We need one bevel gear for both bends of a hollow wrist, used in equal pairs at 1 to 1. At each bend the line of the wrist turns by 60°. Measure everything back along the gear's axis from the point where the two axes cross.

The gear is pressed on a tube of 62.05 mm, whose end stands at 25 mm (25.5 on one of the four). A 4 x 4 x 10 key has its middle at 32 mm. The gear must end at 38 mm, as the tube gets thicker just behind; on the tube that ends at 25.5 mm, the gear's back clamps a bearing through a spacer. A fixed sleeve of 53.5 mm must pass through the gear. In the tightest place the gear stands inside another gear's 90 mm bore, from 30.5 to 34 mm, and behind that inside an 85 mm bore.

Torque peaks at 70 Nm, reversing, in grease. Shims will set the mesh. Make it 600 a year.

Equal gears round a 60° bend need pitch cones of 60° half angle. With 28 teeth of module 3 the pitch diameter is 84 mm and the outside 86.7 mm, which clears the 90 mm bore by 1.6 mm. Behind 31 mm the gear steps down to an 80 mm hub, to go into the 85 mm bore.

The teeth are 9.2 mm long on the cone. At their mean radius of 38 mm, 70 Nm makes 1.84 kN, or about 180 MPa at the tooth's root. That suits case-hardened 16MnCr5. The blank is turned, the teeth are milled, and the gear is hardened and ground.

The 62 mm bore ends at a lip of 54 mm bore and 2.7 mm thickness. Where the tube's end stands at 25 mm, the lip stops the gear on it, so shims behind the tube's bearings move gear and tube together. The keyway is milled from the back and stops short of the lip, which stays whole. It leaves 5 mm of wall in the hub, but only 2.1 mm between its end and the tooth gap over it.

The model, in build123d:

```python
"""Inner bevel."""

import math
from collections import namedtuple
from build123d import *

WRIST_BEND = 60  # degrees, at each of the two bends
LEAD_IN = 0.5
BORE = 54
Bevel = namedtuple("Bevel", "teeth toe lip seat seat_from back hub hub_to")
BEVEL_MODULE, BEVEL_CONE, BEVEL_TIP, BEVEL_ROOT, BEVEL_FLOOR, BEVEL_PLAY = 3, 90 - WRIST_BEND / 2, 0.9, 1.1, 1.18, 0.02  # the last: mm by which each tooth is thinned, for play in the mesh
INNER_BEVEL = Bevel(28, 34, BORE, 62, 25, 38, 40, 31)
BEVEL_KEY = (4, 10)
BEVEL_KEY_IN = 6


def polar(r, angle):
    return r * math.cos(math.radians(angle)), r * math.sin(math.radians(angle))


def corners(points):
    """A closed outline as (start, middle of an arc or None, end). A third number chamfers its corner, or rounds it if negative."""
    turns = []
    for before, at, after in zip([points[-1], *points], points, [*points[1:], points[0]]):
        p, size = Vector(*at[:2]), at[2] if len(at) > 2 else 0
        u, v = (Vector(*before[:2]) - p).normalized(), (Vector(*after[:2]) - p).normalized()
        half = math.radians(u.get_angle(v)) / 2
        back = size if size >= 0 else -size / math.tan(half)
        middle = p + (u + v).normalized() * (size - size / math.sin(half)) if size < 0 else None
        turns.append((p + u * back, middle, p + v * back))
    steps = [s for turn, following in zip(turns, [*turns[1:], turns[0]]) for s in (turn, (turn[2], None, following[0]))]
    return [s for s in steps if (s[0] - s[2]).length > 1e-6]


def outline(points, plane=Plane.XY):
    return plane * Face(Wire([Edge.make_three_point_arc(a, m, b) if m else Edge.make_line(a, b) for a, m, b in corners(points)]))


def section(points):
    """The half section (radius, z) of a turned piece."""
    return outline(points, Plane.XZ)


def cut(tool, places=(Pos(),)):
    with Locations(*places):
        add(tool, mode=Mode.SUBTRACT)


def tooth_half_angle(module, teeth, r, play):
    """Half of an involute tooth's angular width at radius r, in radians."""
    base, involute = module * teeth / 2 * math.cos(math.radians(20)), lambda a: math.tan(a) - a
    return (math.pi / 2 - play / module) / teeth + involute(math.radians(20)) - involute(math.acos(min(base / r, 1)))


def key_depths(width):
    """Keyway depths in shaft and hub, DIN 6885."""
    return {2: (1.2, 1), 4: (2.5, 1.8), 5: (3, 2.3), 6: (3.5, 2.8)}[width]


def on_cone(size, height, across=0, scale=1):
    """A point of a bevel gear's tooth gap, by its height over the pitch cone at the heel; the apex is the origin and the teeth face +z."""
    r, (c, s) = BEVEL_MODULE * size.teeth / 2, polar(1, BEVEL_CONE)
    return Vector(r + height * c, across, -r * c / s + height * s) * scale


def gap_flank(size, count=3, over=0.4):
    """(height, half width) of a tooth gap from root to tip, taken from the spur gear of the back cone."""
    teeth = size.teeth / math.cos(math.radians(BEVEL_CONE))
    pitch, low, high = BEVEL_MODULE * teeth / 2, -BEVEL_ROOT * BEVEL_MODULE, BEVEL_TIP * BEVEL_MODULE + over
    radii = [pitch + low + (high - low) * k / (count - 1) for k in range(count)]
    angles = [math.pi / teeth - tooth_half_angle(BEVEL_MODULE, teeth, r, BEVEL_PLAY) for r in radii]
    return [(r * math.cos(a) - pitch, r * math.sin(a)) for r, a in zip(radii, angles)]


def bevel_section(size):
    toe = size.toe / (BEVEL_MODULE * size.teeth / 2)
    heel_tip, toe_tip, toe_root = (on_cone(size, h * BEVEL_MODULE, scale=k) for h, k in ((BEVEL_TIP, 1), (BEVEL_TIP, toe), (-BEVEL_FLOOR - 0.08, toe)))
    hub = [(size.hub, -size.back, LEAD_IN), (size.hub, -size.hub_to), (heel_tip.X, -size.hub_to)] if size.hub else [(heel_tip.X, -size.back, LEAD_IN)]
    return [(size.seat / 2, -size.back, LEAD_IN), *hub, (heel_tip.X, heel_tip.Z), (toe_tip.X, toe_tip.Z), (toe_root.X, toe_root.Z), (size.lip / 2, toe_root.Z, LEAD_IN),
            (size.lip / 2, -size.seat_from), (size.seat / 2, -size.seat_from)]


def bevel_slot(size):
    """The keyway, milled from the gear's back: the radii of its two ends' centres, and its depth."""
    return size.seat / 2 - BEVEL_KEY[0], size.seat / 2 + key_depths(BEVEL_KEY[0])[1], BEVEL_KEY_IN + BEVEL_KEY[1] / 2 + 0.8


size = INNER_BEVEL

def gap(scale):
    left, right = ([on_cone(size, h, side * w, scale) for h, w in gap_flank(size)] for side in (1, -1))
    top = [p + (on_cone(size, 2) - on_cone(size, 0)) for p in (left[2], right[2])]
    return Wire([Edge.make_three_point_arc(*left), Edge.make_line(left[2], top[0]), Edge.make_line(*top), Edge.make_line(top[1], right[2]),
                 Edge.make_three_point_arc(*right[::-1]), Edge.make_three_point_arc(right[0], on_cone(size, -BEVEL_FLOOR * BEVEL_MODULE, 0, scale), left[0])])

with BuildPart() as gear:
    revolve(section(bevel_section(size)), Axis.Z)
    toe = size.toe / (BEVEL_MODULE * size.teeth / 2)
    cut(Solid.make_loft([gap(toe - 0.02), gap(1.12)], ruled=True), [Rot(0, 0, 360 * k / size.teeth) for k in range(size.teeth)])
    inner, outer, depth = bevel_slot(size)
    with BuildSketch(Plane.XY.offset(-size.back)):
        SlotCenterPoint(((inner + outer) / 2, 0), (outer, 0), BEVEL_KEY[0])
    extrude(amount=depth, mode=Mode.SUBTRACT)

result = gear.part
```
